- Closes a robotic mower's chassis from above and carries its controls and floating outer shell. Partly visible; sun, rain, IP44.
- Datum: ground under the drive axle; x across, y rearward, z up, mm.
- Chassis: PP-GF30, rim z 149, 238 × 497; thirteen 4.2 screws outside its seal.
- Height spindle: Ø16 at (0, −185); knob underside z 221; 3 N m.
- Four sprung plungers, Ø20.6 feet, 24 deep: floors (±90, −258, 128.5), (±96, 58, 152.5). They must breathe.
- Shell's magnet pillar: Ø16, foot z 132 at (0, −313); moves 8 rearward, 6 forward; sensed from inside.
- Lids: Ø4 pins at y −139, z 245.5 and y −47, z 251.5.
- Stop button: 127 × 53 about y −93, underside z 251; swings 5° on the front pin; 200 N.
- Display board: holes 84 × 140 about (0, −16), top z 226.
- Keypad film: 104 × 104 about (0, 28), glued on top; seals the display window and six key holes.
- Rain electrodes: Ø3 at (66, −71) and (70, −79). Breather: Ø12 at (−63, 4), glued from below.
- Two lift-sensor boards under the rear plungers: holes (±96, 46) and (±96, 70), top z 142.6.
- Yearly: 20,000.

Sun and the visible surfaces settle the material: ASA, moulded with 3.5 mm walls. A flat plate closes the rim. Two hollow plinths rise from it, to z 216 under the knob and z 236 over the display board.

ASA expands more than the glass-filled chassis. Over the 320 mm from spindle to farthest screw, a 30 K change shifts it by about 0.5 mm. The screw holes are therefore slots 7 mm long that point at the spindle, which stays centred.

The magnet pillar dips into a closed well, so its sensor reads through plastic and nothing needs sealing. Plunger pockets are cored from above, each with a 2 mm vent into the chassis.

Three upright ribs catch the pressed stop button along its width. If 200 N lands on an end rib, two contacts of 4.2 × 2.15 mm carry about 11 MPa. Side pins in the mould form the hinge holes. As drawn, the outsides of the two rear plunger pockets and of the well's kerb widen upward above the plate, by 0.21 and 0.14 mm a side, and would lock in the upper mould half. Before the mould is cut, they must narrow upward by 0.5° from their present size at the plate; the pockets keep 2.2 mm of wall at their rims. The collar round the knob's detent spring also widens, by 0.02 mm a side above the front plinth, and must narrow upward by 0.5° from its present size there; it keeps 1.5 mm of wall.

The part in build123d (millimetres):

```python
"""Cover."""

import math
from build123d import *

CORNER_R = 2
THIN_R = 1
LID_WALL = 2.2
LUG_X = 30
FRONT_LID = dict(plan=[(53, -254, 30), (67, -132, 28)], centre=(0, -93, -238), radius=500, skirt=(228, 251.5), hinge=(-139, 245.5), lugs=([LUG_X], 4, 4), catch=(-238, 229), opens=99)
REAR_LID = dict(plan=[(71, -60, 23), (75, 120, 30)], centre=(0, 2, -241), radius=510, skirt=(256.6, 246), hinge=(-47, 251.5), lugs=([12, LUG_X], 4.6, 0.6), catch=(90, 248), opens=90)
LID_STOP = (92, 3, 6)  # length, thickness and height of the wall on which the open rear lid lands
COAMING_INSET, COAMING_END = 3, -152  # the wall under the front lid
HINGE_PIN = 4
STOP_PLAN, STOP_Y, STOP_Z = (127, 53, 20), -93, (251, 266)
STOP_PIVOT, STOP_SWING = FRONT_LID["hinge"], 5
LANDINGS = (-55, 0, 55)
STOP_SPRINGS = [(s * 42, -97) for s in (1, -1)]
SHOULDER_PLAN, SHOULDER_TOP = [(66, -86, 3), (75, -86, 3), (75, -62, 3), (59, -65, 3)], 260  # fills the corner between button and rear lid
ELECTRODES = [(66, -71), (70, -79)]
RAIN_DISH = (7, 1.2)
ELECTRODE_Z = SHOULDER_TOP - RAIN_DISH[1]
WALL = 3.5
RIM = 149
DECK = RIM + WALL
TUB_PLAN = [(72, -380, 22), (119, -325, 30), (119, 117, 24)]
FLANGE = 9
EAR = 15.5  # the cover screws stand this far outside the wall
TONGUE_PLAY, EAR_SLOT = 1.3, (7, 4.6)  # the slots point at the height spindle, from which cover and tub shrink and swell
EARS = [(0, -380, 270), *((s * 95.5, -352.5, 270 + s * 49.5) for s in (1, -1)), *((s * 119, y, 90 - s * 90) for s in (1, -1) for y in (-265, -175, -60, 60)), (55, 117, 90), (-55, 117, 90)]
FRONT_PLINTH, FRONT_TOP = [(59, -263, 22), (67, -100, 6)], 216
REAR_PLINTH, REAR_TOP = [(78, -111, 14), (78, 104, 35)], 236
VENT_AT = (-63, 4)
PANEL_AT = (0, -16, 224.5)
PANEL_HOLES = (84, 140)
BOARD_T = 1.6
LIFT_HOLES = (24, 0)
LIFT_STAND = 6.4
KEYS = [(x, 46) for x in (-27, -9, 9, 27)] + [(x, 64) for x in (-27, 27)]
DISPLAY_AT = (0, 8)
DISPLAY_SIZE = (62, 40)
KEY_HOLE = 13
DISC_Y = -185
SLEEVE_Z = (158, 207, 209.7)
SPINDLE_D = 16
KNOB_Z, KNOB_R, DETENT_R, DETENT_BALL, DETENT_FLOOR, CLICKS = 221, 35, 31, 5, 204, 8
POCKET_DEEP, POCKET_D, POCKET_WALL, CAP_SCREW = 24, 21, 2.6, 18
POCKET_VENT = 2  # a hole in each pocket's floor, by which the sealed plunger breathes into the chassis
POSTS = [(s * x, y, z) for x, y, z in ((90, -258, DECK - POCKET_DEEP), (96, 58, DECK)) for s in (1, -1)]  # floors of the pockets
BUMP_BACK = 6
BUMP_MAGNET = (0, -313, 132)
CUT = Mode.SUBTRACT


def lean(height, degrees):
    return abs(height) * math.tan(math.radians(degrees))


def polar(r, degrees):
    return r * math.cos(math.radians(degrees)), r * math.sin(math.radians(degrees))


def both(half):
    """A whole plan from its right half, given front to rear."""
    return [*half, *((-x, *rest) for x, *rest in half[::-1])]


def oblong(w, h, r=0, x=0, y=0):
    return [(x + a * w / 2, y + b * h / 2, r) for a, b in ((1, -1), (1, 1), (-1, 1), (-1, -1))]


def grid(size, at=(0, 0)):
    """The corners of an oblong; its two ends if it has no width."""
    return list(dict.fromkeys((x, y) for x, y, _ in oblong(*size, 0, *at[:2])))


def swung(point, pivot, degrees):
    """A point (y, z) turned about an axis along x."""
    y, z = polar(math.dist(point, pivot), math.degrees(math.atan2(point[1] - pivot[1], point[0] - pivot[0])) + degrees)
    return pivot[0] + y, pivot[1] + z


def outline(corners, grow=0, z=0):
    """A closed wire through corners (x, y[, radius]), counter-clockwise, set out by grow."""
    points, bends = [Vector(c[0], c[1], z) for c in corners], []
    for k, corner in enumerate(corners):
        a, b = (points[k] - points[k - 1]).normalized(), (points[(k + 1) % len(points)] - points[k]).normalized()
        turn = math.atan2(a.cross(b).Z, a.dot(b))
        out = Vector(a.Y + b.Y, -a.X - b.X, 0).normalized()
        tip = points[k] + out * grow / math.cos(turn / 2)
        r = max(corner[2] + math.copysign(1, turn) * grow, 0.2) if corner[2:] and corner[2] else 0
        reach, sag = r * abs(math.tan(turn / 2)), r / math.cos(turn / 2) - r
        bends.append((tip - a * reach, tip - out * math.copysign(sag, turn), tip + b * reach))
    edges = []
    for (start, middle, end), following in zip(bends, bends[1:] + bends[:1]):
        edges += [Edge.make_three_point_arc(start, middle, end)] if (end - start).length > 1e-6 else []
        edges += [Edge.make_line(end, following[0])] if (following[0] - end).length > 1e-6 else []
    return Wire(edges)


def prism(corners, z0, z1, draft=0, grow=0, edge=0):
    """The plan at z0 raised to z1, narrowing by draft, with its far edge rounded."""
    if draft:
        solid = Solid.make_loft([outline(corners, grow, z0), outline(corners, grow - lean(z1 - z0, draft), z1)], ruled=True)
    else:
        solid = Solid.extrude(Face(outline(corners, grow, z0)), (0, 0, z1 - z0))
    return solid.fillet(edge, solid.faces().sort_by(Axis.Z)[-1 if z1 > z0 else 0].edges()) if edge else solid


def turned(*points):
    """A body of revolution about z through (r, z[, corner radius])."""
    return Solid.revolve(Plane.XZ * Face(outline(points)), 360, Axis.Z)


def peg(d, z0, z1, draft=0):
    """A round boss or hole of diameter d at z0, narrowing towards z1."""
    return turned((0, z0), (d / 2, z0), (d / 2 - lean(z1 - z0, draft), z1), (0, z1))


def bore(d, mouth, end, draft=0, lead=0.4):
    """A hole with a lead-in at its mouth."""
    way = math.copysign(lead, end - mouth)
    return turned((0, mouth), (d / 2 + lead, mouth), (d / 2, mouth + way), (d / 2 - lean(end - mouth, draft), end), (0, end))


def rib(a, b, t, z0, z1, draft=0.5):
    """A rib from a to b in plan, t thick at its root z0."""
    angle = math.degrees(math.atan2(b[1] - a[1], b[0] - a[0]))
    return Pos((a[0] + b[0]) / 2, (a[1] + b[1]) / 2) * Rot(0, 0, angle) * prism(oblong(math.dist(a, b), t), z0, z1, draft)


def lug(x, t, y, z, root, r, spread):
    """A hinge lug t thick from x on, round about (y, z), spreading towards its root."""
    way, sign = math.copysign(1, z - root), math.copysign(1, t)
    tip = z + way * r
    side = Plane.YZ * prism([(y - r - lean(tip - root, spread), root), (y + r + lean(tip - root, spread), root), (y + r, tip, r - 0.05), (y - r, tip, r - 0.05)], x - 2 * sign, x + t + 2 * sign)
    return (side & prism(oblong(abs(t), 6 * r, 0, x + t / 2, y), root, tip, 0.5)).solid()


def level(edges, low, high=None):
    """Those of the edges that lie at one height, or between two."""
    return [e for e in edges if all(low - 0.01 < (e @ t).Z < (low if high is None else high) + 0.01 for t in (0, 0.5, 1))]


def crease(solid, edge):
    """1 on a sharp outside edge, -1 in a sharp inside corner, else 0."""
    ways = [face.normal_at(edge @ 0.5) for face in solid.faces() if edge in face.edges()]
    if ways[0].get_angle(ways[-1]) < 20:
        return 0
    return -1 if solid.is_inside(edge @ 0.5 + (ways[0] - ways[1]) * 0.05) else 1


def cross_hole(d, y, z, x0=-2 * LUG_X, x1=2 * LUG_X):
    return Pos(0, y, z) * Rot(0, 90, 0) * peg(d, x0, x1)


def magnet_seat(d, mouth, end, ledge=0.4):
    """A seat in which a 3 mm disc magnet is glued, cored on beyond the ledge that it lies on."""
    way, r = math.copysign(1, end - mouth), d / 2 + 0.1
    return turned((0, mouth), (d / 2 + 0.3, mouth), (r, mouth + 0.3 * way), (r, mouth + 3 * way), (d / 2 - ledge, mouth + 3 * way), (d / 2 - ledge - lean(end - mouth, 0.5), end), (0, end))


def under_lid(lid):
    """All that lies below a lid's sloping lower edge."""
    (front, rear), ((_, y0, _), (_, y1, _)) = lid["skirt"], lid["plan"]
    return Plane((0, y0, front), x_dir=(1, 0, 0), z_dir=(0, front - rear, y1 - y0)) * prism(oblong(300, 600), 0, -150)


def ear_places():
    return [Location((x, y), angle) * Pos(EAR, 0) for x, y, angle in EARS]


def ear_plan():
    return [(FLANGE - EAR - 1, -9), (6, -5, 4.5), (6, 5, 4.5), (FLANGE - EAR - 1, 9)]


TAIL_SENSORS = [Pos(x, y, RIM - LIFT_STAND - BOARD_T) * Rot(0, 0, math.copysign(90, -x)) for x, y, _ in POSTS[2:]]


def lift_bosses(sensor):
    """The two bosses of a lift board, and their pilot holes."""
    spots = [sensor * Pos(at) for at in grid(LIFT_HOLES)]
    return [at * peg(6.2, BOARD_T, BOARD_T + LIFT_STAND + 0.5, -1) for at in spots], [at * bore(2.3, BOARD_T, BOARD_T + 8.5, 0.3) for at in spots]


def plinths(inset=0):
    foot = RIM - 1 if inset else RIM
    return [prism(both(plan), foot, top - inset, 2, lean(top - foot, 2) - inset, edge=4.5 - inset) for plan, top in ((FRONT_PLINTH, FRONT_TOP), (REAR_PLINTH, REAR_TOP))]


LIDS = [(FRONT_LID, FRONT_TOP), (REAR_LID, REAR_TOP)]
DETENT_AT = (DETENT_R, DISC_Y)
WELL_BACK, WELL_KERB = 2.5, 8  # the pillar of the bump magnet meets the front of its well, and clears the back
WELL_D = 16 + 2 * (BUMP_BACK + WELL_BACK)


def cover_pockets(grow=0):
    """The pockets that are cored from above: plungers, bump magnet, detent."""
    cup = lambda d, z0, z1, draft, corner: turned((0, z0 - grow), (d / 2 + grow, z0 - grow, corner), (d / 2 + grow + lean(z1 - z0 + grow, draft), z1), (0, z1))
    guides = [Pos(x, y) * cup(POCKET_D, z, z + POCKET_DEEP, 0.5, 0 if grow else 0.4) for x, y, z in POSTS]  # a plunger's chamfer clears this corner
    well = Pos(0, BUMP_MAGNET[1] + WELL_BACK) * cup(WELL_D, BUMP_MAGNET[2] - 4, DECK + WELL_KERB, 1, THIN_R + grow)
    return [*guides, well, Pos(DETENT_AT) * peg(DETENT_BALL + 0.2 + 1.2 * grow, DETENT_FLOOR - grow, KNOB_Z - 0.4, -0.3)]


def shoulders(hollow=False):
    inset, top, foot = (2.2, ELECTRODE_Z - 3, REAR_TOP - WALL - 0.5) if hollow else (0, SHOULDER_TOP, REAR_TOP - 2)
    left = prism(SHOULDER_PLAN, foot, top, 2, lean(SHOULDER_TOP - foot, 2) - inset, edge=0.6)
    return [left, left.mirror(Plane.YZ)]


def landing(x):
    """A rib on which the pressed button lands."""
    front, rear = (swung((STOP_Y + way * (STOP_PLAN[1] / 2 - 1.5), STOP_Z[0]), STOP_PIVOT, -STOP_SWING) for way in (-1, 1))
    profile = [(front[0] - 1, FRONT_TOP - 3), (rear[0] + 1, FRONT_TOP - 3), rear, front]
    return Plane.YZ * prism(profile, -STOP_PLAN[0], STOP_PLAN[0]) & rib((x, front[0] - 2), (x, rear[0] + 2), 2.8, FRONT_TOP - 3, STOP_Z[0])


def coaming():
    plan, foot, top = both(FRONT_LID["plan"]), FRONT_TOP - 0.5, STOP_Z[0]
    ring = lambda z0, z1, more: prism(plan, z0, z1, 0.6, more - COAMING_INSET) - prism(plan, z0, z1, -0.6, -COAMING_INSET - 2.6 - more)
    wall = (ring(foot, top, 0) + ring(foot - 1, FRONT_TOP, THIN_R + 0.1)).solid()
    wall = wall.fillet(THIN_R, [e for e in level(wall.edges(), FRONT_TOP) if crease(wall, e) < 0])
    return wall & Pos(0, 0, -1) * under_lid(FRONT_LID) & prism(oblong(200, 240, 0, 0, COAMING_END - 120), foot - 1, top, 5)


def lid_stop():
    """The rear lid's front edge swings down, and lands on this wall when the lid stands open."""
    (long, t, high), ((_, y0, _), (_, y1, _)), (front, rear) = LID_STOP, REAR_LID["plan"], REAR_LID["skirt"]
    face, _ = swung((y0 + LID_WALL, front - (front - rear) * LID_WALL / (y1 - y0)), REAR_LID["hinge"], REAR_LID["opens"])
    return rib((-long / 2, face + t / 2), (long / 2, face + t / 2), t, REAR_TOP - 0.5, REAR_TOP + high)


plan, ceiling = both(TUB_PLAN), REAR_TOP - WALL
with BuildPart() as cover:
    add(prism(plan, RIM, DECK, 1, FLANGE))
    with Locations(*ear_places()):
        add(prism(ear_plan(), RIM, DECK, 1))
    with Locations(*(Location((x, y), math.degrees(math.atan2(y - DISC_Y, x))) for x, y, _ in (at.position for at in ear_places()))):
        add(prism(oblong(*EAR_SLOT, EAR_SLOT[1] / 2), DECK, RIM, 0.5, 0.05), mode=CUT)
    add(prism(plan, RIM, RIM - 5, 2, -WALL - TONGUE_PLAY) - prism(plan, RIM, RIM - 5, -2, -WALL - TONGUE_PLAY - 2.2))  # tongue inside the tub's wall
    add(plinths())
    fillet([e for e in cover.edges(Select.NEW) if e.bounding_box().max.Z > FRONT_TOP - 5], CORNER_R + 0.5)
    fillet([e for e in level(cover.edges(), DECK) if crease(cover.part, e) < 0], CORNER_R)
    add([rib((s * 60, y), (s * 124, y), 2, DECK - 0.5, DECK + 7) for s in (1, -1) for y in (-215, -150, -95, -35, 15)])
    add([*shoulders(), lid_stop(), *map(landing, LANDINGS)])
    fillet(cover.edges(Select.NEW), THIN_R)
    add(coaming())
    add(plinths(WALL), mode=CUT)
    add(shoulders(hollow=True), mode=CUT)
    add(cover_pockets(POCKET_WALL))
    fillet(level(cover.edges(Select.NEW), RIM, DECK + 1), THIN_R)
    for x, y, z in POSTS:
        top = z + POCKET_DEEP
        with Locations((x, y + CAP_SCREW), (x, y - CAP_SCREW)):
            add(peg(6.2, top, RIM, -0.6) if top > DECK else peg(6.6, top, top - 11, 1))
            add(bore(2.3, top, top - (22 if top > DECK else 9), 0.3), mode=CUT)
        if top > DECK:
            add([rib((x, y + s * 12), (x, y + s * (CAP_SCREW - 2)), 2, DECK, top) for s in (1, -1)])
    add(cover_pockets(), mode=CUT)
    with Locations(*POSTS):
        add(peg(POCKET_VENT, 0, -WALL, 1), mode=CUT)
    for bosses, pilots in map(lift_bosses, TAIL_SENSORS):
        add(bosses)
        add(pilots, mode=CUT)
    with Locations((0, DISC_Y)):  # bearing of the height spindle, with the seat of a 16 x 2 O-ring
        add(turned((0, SLEEVE_Z[2] + 0.3), (11.8, SLEEVE_Z[2] + 0.3), (12, FRONT_TOP - 1), (10.9, FRONT_TOP), (10.7, KNOB_Z), (0, KNOB_Z)))
        add([peg(SPINDLE_D + 0.3, SLEEVE_Z[2], KNOB_Z), bore(19.3, SLEEVE_Z[2] + 0.3, SLEEVE_Z[2] + 2.9)], mode=CUT)
        with PolarLocations(KNOB_R + 6, CLICKS):  # the height scale, a tick for each 5 mm
            add(prism(oblong(7, 1.4), FRONT_TOP, FRONT_TOP - 0.4, 10), mode=CUT)
    for lid, top in LIDS:
        (places, r, spread), (y, z) = lid["lugs"], lid["catch"]
        add([lug(s * (x + 0.1), s * WALL, *lid["hinge"], top - 0.5, r, spread) for x in places for s in (1, -1)])
        fillet(level(cover.edges(Select.NEW), top), THIN_R)
        add(cross_hole(HINGE_PIN + 0.2, *lid["hinge"], -LUG_X - 5, LUG_X + 5), mode=CUT)
        add(Pos(0, y) * peg(9.2, z, top - 0.5, -1))
        add(Pos(0, y) * magnet_seat(6, z, top, 1), mode=CUT)
    with Locations(*STOP_SPRINGS):
        add(peg(14, REAR_TOP - 0.5, STOP_Z[0], 0.6))
        add(bore(10.4, STOP_Z[0], REAR_TOP, 0.6), mode=CUT)
    (a, b), wide = map(Vector, ELECTRODES), RAIN_DISH[0]
    with Locations(Location((a + b) / 2, math.degrees(math.atan2(b.Y - a.Y, b.X - a.X)))):  # this dish keeps a drop between the electrodes
        add(prism(oblong((b - a).length + wide, wide, wide / 2), SHOULDER_TOP, ELECTRODE_Z, 10), mode=CUT)
    with Locations(*ELECTRODES):
        add(peg(3.2, ceiling, ELECTRODE_Z), mode=CUT)
    with Locations(*grid(PANEL_HOLES, PANEL_AT)):
        add(peg(6.4, ceiling + 0.5, PANEL_AT[2] + BOARD_T, 1))
        add(bore(2.3, PANEL_AT[2] + BOARD_T, ceiling + 2.2, 0.3), mode=CUT)
    with Locations(*KEYS):
        add(peg(KEY_HOLE, ceiling, REAR_TOP), mode=CUT)
    add([prism(oblong(DISPLAY_SIZE[0] - 5, DISPLAY_SIZE[1] - 10, 2, *DISPLAY_AT), ceiling, REAR_TOP), Pos(VENT_AT) * peg(7, ceiling, REAR_TOP)], mode=CUT)

result = cover.part
```
